Between a robot's dry forearm and its oil-filled wrist gearbox sits a plate that carries a motor. Positions are (y, z) from the forearm's centre line.

- The gearbox's outline is y = -27 to -115 and 100 mm high, with 3 mm bevels at y = -27; its outer corners are cut off, 9 mm in y by 28 in z. The forearm's is the same, but ends square at y = -28.
- Dry side: motor at (-67, 11), pilot 50 x 3, four M5 on a 70 circle at 45° to y and z, with an O-ring of 1.5 cord round the pilot. Its 17 mm pinion passes through.
- Oil side: gear room y = -98.5 to -53, z = ±42.5, corners 9.
- A 10 mm shaft passes at (-84, -25), with a 10 x 17 x 4 seal. Toward the oil the shaft tapers, from 2.5 mm short of the joint, and the seal's lip must run behind that.
- A turning screw head, 8.5 across, reaches 4 mm past the joint at (-82, 26).
- Through-screws M4: (-32.5, 0 and ±34), (-42, ±45.5), (-104, 0 and ±20). Dowels 4 mm: (-51, ±45.5).
- No oil may reach the motor bay. 1,500 a year.

Oil stands on one face and a motor bolts to the other, so the motor's threads must not break through. That sets the thickness: M5 threads 7.2 deep, with their drill points, end about 10 mm in, and an 11 mm plate leaves 1 mm of metal.

It is milled from 6061-T6 plate in two set-ups. The dry side has the 50 H7 seat, 4 deep, with a step at its mouth for the O-ring, and a 24 mm hole for the pinion. The oil side has the 17 H7 seal seat, 9 deep, with an 11 mm hole behind it for the shaft, and a pocket 11 across and 5 deep that clears the turning screw head by 1 mm.

An O-ring groove for 1.5 cord follows the gear room's edge, 1.2 mm outside it, and keeps the oil from the through-screws. Two reamed 4 mm holes line up forearm, plate and gearbox.

The model, in CadQuery:

```python
"""Wrist motor plate.

y and z start on the forearm's centre line. x points from the dry side to the oil side, and its zero is the wrist's centre: the dry face lies at -140, the oil face at -129.
"""

import math
import cadquery as cq

PITCH = {3: 0.5, 4: 0.7, 5: 0.8, 6: 1, 8: 1.25, 10: 1.5, 12: 1.75}  # ISO 261, coarse
CLEARANCE = {3: 3.4, 4: 4.5, 5: 5.5, 6: 6.6, 8: 9, 10: 11, 12: 13.5}  # ISO 273, medium
LEAD_IN = 0.5  # chamfer on seats, pilots and shaft ends
DOWEL = 4  # ISO 2338
SQUEEZED, GROOVE_W = 0.8, {1.5: 2, 2: 2.5}  # an O-ring's room as a share of its cord; cord: width of its groove
DRILL_POINT = 140

FOREARM = 640
ROOT = 182  # from the elbow joint to the root of the forearm
MOTOR_PILOT, MOTOR_PCD, MOTOR_BOLT = 50, 70, 5
CORD = 1.5
BLIND_M5 = 7.2  # stops short of the oil behind a motor plate
SHAFT_SEAL_D = 17
WRIST_X = FOREARM - ROOT
FORE_H = 100
FORE_END = 318
FORE_OUT = -115
FORE_SPLIT = -28
WRIST_SHORT_SCREWS = [(-32.5, -34), (-32.5, 0), (-32.5, 34), (-42, -45.5), (-42, 45.5)]
WRIST_LONG_SCREWS = [(-104, -20), (-104, 0), (-104, 20)]
WRIST_DOWELS = [(-51, -45.5), (-51, 45.5)]
PLATE_X = (FORE_END - WRIST_X, FORE_END - WRIST_X + 11)
J5_PINION, J6_PINION = (-82, 26), (-84, -25)
J5_MOTOR = (-67, 11)
GEAR_ROOM_R = 9
SHAFT_SEAL_DEPTH = 9  # its lip runs 4 behind the drive shaft's lead-in
THROUGH = 12

dry = cq.Workplane("YZ", origin=(PLATE_X[0], 0, 0))
oil = cq.Workplane("YZ", origin=(PLATE_X[1], 0, 0))

# Across the forearm: flat above and below, bevelled on the +y side, three facets outside.
left, h, bevel = FORE_SPLIT + 1, FORE_H / 2, 3  # it goes on the forearm with liquid gasket
half = [(left, h - bevel), (left - bevel, h), (FORE_OUT + 9, h), (FORE_OUT, 22)]
plate = dry.polyline(half + [(y, -z) for y, z in half[::-1]]).close().extrude(PLATE_X[1] - PLATE_X[0])
plate = plate.edges("|X").filter(lambda e: e.Center().y > left - bevel - 0.1).fillet(2)
plate = plate.edges("|X").filter(lambda e: abs(e.Center().y - FORE_OUT - 9) < 0.1).fillet(4)
plate = plate.edges("|X").edges("<Y").fillet(10)

# The motor's seat, with a gland at its mouth in which an O-ring is squeezed by a fifth
plate = (
    plate.copyWorkplane(dry).pushPoints([J5_MOTOR]).circle(MOTOR_PILOT / 2 + 1.4 * CORD).cutBlind(SQUEEZED * CORD)
    .copyWorkplane(dry).pushPoints([J5_MOTOR]).circle(MOTOR_PILOT / 2).cutBlind(4)
    .copyWorkplane(dry).pushPoints([J5_MOTOR]).circle(24 / 2).cutBlind(THROUGH)
)
plate = (
    plate.edges("%CIRCLE").filter(lambda e: abs(e.radius() - MOTOR_PILOT / 2) < 0.01)
    .edges("<X").chamfer(LEAD_IN)
)

# The motor's tapped holes
thread_r = MOTOR_BOLT / 2
core_r = (MOTOR_BOLT - PITCH[MOTOR_BOLT]) / 2
core_depth = BLIND_M5 + 2.5 * PITCH[MOTOR_BOLT]
tip = core_r / math.tan(math.radians(DRILL_POINT / 2))
tapped = (
    cq.Workplane("XY")
    .polyline([(0, 0), (0, thread_r), (BLIND_M5, thread_r), (BLIND_M5, core_r), (core_depth, core_r), (core_depth + tip, 0)])
    .close()
    .revolve(360, (0, 0, 0), (1, 0, 0))
)
for angle in (45, 135, 225, 315):
    a = math.radians(angle)
    y = J5_MOTOR[0] + MOTOR_PCD / 2 * math.cos(a)
    z = J5_MOTOR[1] + MOTOR_PCD / 2 * math.sin(a)
    plate = plate.cut(tapped.translate((PLATE_X[0], y, z)))

# Screws and dowels
plate = (
    plate.copyWorkplane(dry).pushPoints(WRIST_SHORT_SCREWS + WRIST_LONG_SCREWS).circle(CLEARANCE[4] / 2).cutBlind(THROUGH)
    .copyWorkplane(dry).pushPoints(WRIST_DOWELS).circle(DOWEL / 2).cutBlind(THROUGH)
)

# The shaft seal's seat and the room for the other pinion
plate = (
    plate.copyWorkplane(oil).pushPoints([J6_PINION]).circle(SHAFT_SEAL_D / 2).cutBlind(-SHAFT_SEAL_DEPTH)
    .copyWorkplane(oil).pushPoints([J6_PINION]).circle(11 / 2).cutBlind(-THROUGH)
    .copyWorkplane(oil).pushPoints([J5_PINION]).circle(11 / 2).cutBlind(-5)
)
plate = (
    plate.edges("%CIRCLE").filter(lambda e: abs(e.radius() - SHAFT_SEAL_D / 2) < 0.01)
    .edges(">X").chamfer(LEAD_IN)
)


def groove_block(radius):
    return (
        cq.Workplane("YZ", origin=(PLATE_X[1], (-89.5 - 62) / 2, 0))
        .rect(89.5 - 62, 2 * 33.5)
        .offset2D(radius)
        .extrude(-SQUEEZED * CORD)
    )


# The O-ring groove round the gear room
groove_r = GEAR_ROOM_R + 1.2
groove = groove_block(groove_r + GROOVE_W[CORD] / 2).cut(groove_block(groove_r - GROOVE_W[CORD] / 2))

result = plate.cut(groove)
```
